In the lift of a mask aligner, a wedge and an upright ram slide lengthwise but must not turn. Each has a keyway 4 mm wide, and one removable key should serve both places. The ram's key also ends its 3 mm stroke. If somebody forces the height dial there, allow 500 N along the ram before the dial slips.

Depths count from the seat for the key's head. The recess above the seat is Ø7.5 and 3.5 mm deep at the ram, wider at the wedge. Below it both holes have M5 thread for 10.5 mm, then a Ø4 bore. At the ram that bore ends at 25.5; the ram's surface lies at 28.5 and its keyway's floor at 30.5. At the wedge, the surface lies at 28.3 and the floor at 30.3, with the bore reaching right up to it.

The keys sit in grease and must come out with a screwdriver. Sixty a year, two per machine.

Length comes first, since one key has to suit two holes. At 30 mm below the head it stops 0.3 mm short of the wedge's keyway floor and 0.5 mm short of the ram's. It never jams against either, and it still reaches about 1.5 mm or more below their surfaces.

The ram's end stop sets the material. The key stands unsupported from 25.5 mm on, and the push lands about 3.8 mm further. 500 N x 3.8 mm on a Ø3.96 pin, with a section modulus of 6.1 mm³, gives some 310 MPa. That would bend 303 stainless, which yields near 240 MPa. 17-4PH bar, bought heat-treated, holds it easily.

The plain end is ground to Ø3.96, so it slides in the 4 mm keyways with 0.04 mm of play. Behind it come M5 thread and a Ø3.8 relief, which lets the head sit flat. The head is Ø7 and 3 mm high, so it sinks into the recess, with a 1 mm slot for the screwdriver.

CAD program (CadQuery, mm):

```python
"""Key screw. Its plain end runs in a keyway."""

import cadquery as cq

PITCH = 0.8
PLAY = 0.04
KEY_D, KEY_L, KEY_THREAD = 4, 30, 9
THREAD_D = 5
HEAD_D, HEAD_H = 7, 3
EDGE = 0.3

# Plain end
key = (
    cq.Workplane("XY", origin=(0, 0, -KEY_L))
    .circle((KEY_D - PLAY) / 2)
    .extrude(KEY_L - KEY_THREAD)
    .faces("<Z")
    .edges()
    .chamfer(EDGE)
)

# A thread that runs up to a shoulder and ends in a relief
thread = (
    cq.Workplane("XY", origin=(0, 0, -KEY_THREAD))
    .circle(THREAD_D / 2)
    .extrude(KEY_THREAD - 2 * PITCH)
    .faces("<Z or >Z")
    .edges()
    .chamfer(EDGE)
)
relief = (
    cq.Workplane("XY", origin=(0, 0, -2 * PITCH))
    .circle(round(THREAD_D - 1.5 * PITCH, 1) / 2)
    .extrude(2 * PITCH)
)

# Slotted head
head = (
    cq.Workplane("XY")
    .circle(HEAD_D / 2)
    .extrude(HEAD_H)
    .faces("<Z or >Z")
    .edges()
    .chamfer(EDGE)
)
slot = cq.Workplane("XY", origin=(0, 0, 2)).rect(1, 8).extrude(1)

result = key.union(thread).union(relief).union(head).cut(slot)
```
